A bronze drive nut sits in a bored aluminium block and has to be held hard against the shoulder behind it. Your piece does the holding. Datum is the nut's outer end face, which lies 10 mm below the block's face. The nut is 23.97 mm across with 0.5 mm broken edges. An M27x1.5 thread runs from the block's face to 2.5 mm past the datum.

A 14 mm lead screw later passes through the middle and must not touch. Table thrust pulls on the nut both ways, with up to 4.7 kN at the end of travel, and the nut may not shift. The fitter tightens the piece once, to 40 Nm, with a standard hand tool, before the screw goes in. It mustn't stand above the block's face. Indoor use; 200 a year.

40 Nm on this thread clamps with about 40 / (0.15 x 0.027) = 9.9 kN, twice the worst thrust, so the nut stays seated in both directions.

The middle has to be open for the lead screw anyway, so it doubles as the tool socket. A 17 mm hexagon takes a standard bit, and the opening clears the 14 mm screw by 1.75 mm a side. Its corners reach 19.6 mm, still inside the nut's 23 mm end face, so the ring bears all the way round.

The ring is 9 mm long and finishes 1 mm below the block's face. Free-cutting steel suits threading and broaching, and zinc plating protects it. Thread and clamping face are turned in one chucking, which keeps them square. The bore is opened to 17.5 mm first, so the broach cuts only the corners.

CAD program (CadQuery, mm):

```python
"""Threaded ring. z = 0 bears on the drive nut; the lead screw passes through its socket."""

import math

import cadquery as cq

SMALL_BREAK = 0.3  # lead-in where there is little room
RING_D = 27
RING_L = 9
RING_AF = 17
RING_BORE = 17.5
RING_CHAMFER = 1

ring = (
    cq.Workplane("XY")
    .circle(RING_D / 2)
    .extrude(RING_L)
    .edges("%CIRCLE")
    .chamfer(RING_CHAMFER)
    .faces(">Z")
    .workplane(origin=(0, 0, RING_L))
    .hole(RING_BORE)
    .edges("%CIRCLE")
    .edges(cq.selectors.RadiusNthSelector(0))
    .chamfer(SMALL_BREAK)
)
socket = cq.Workplane("XY").polygon(6, RING_AF / math.cos(math.pi / 6)).extrude(RING_L)

result = ring.cut(socket)
```
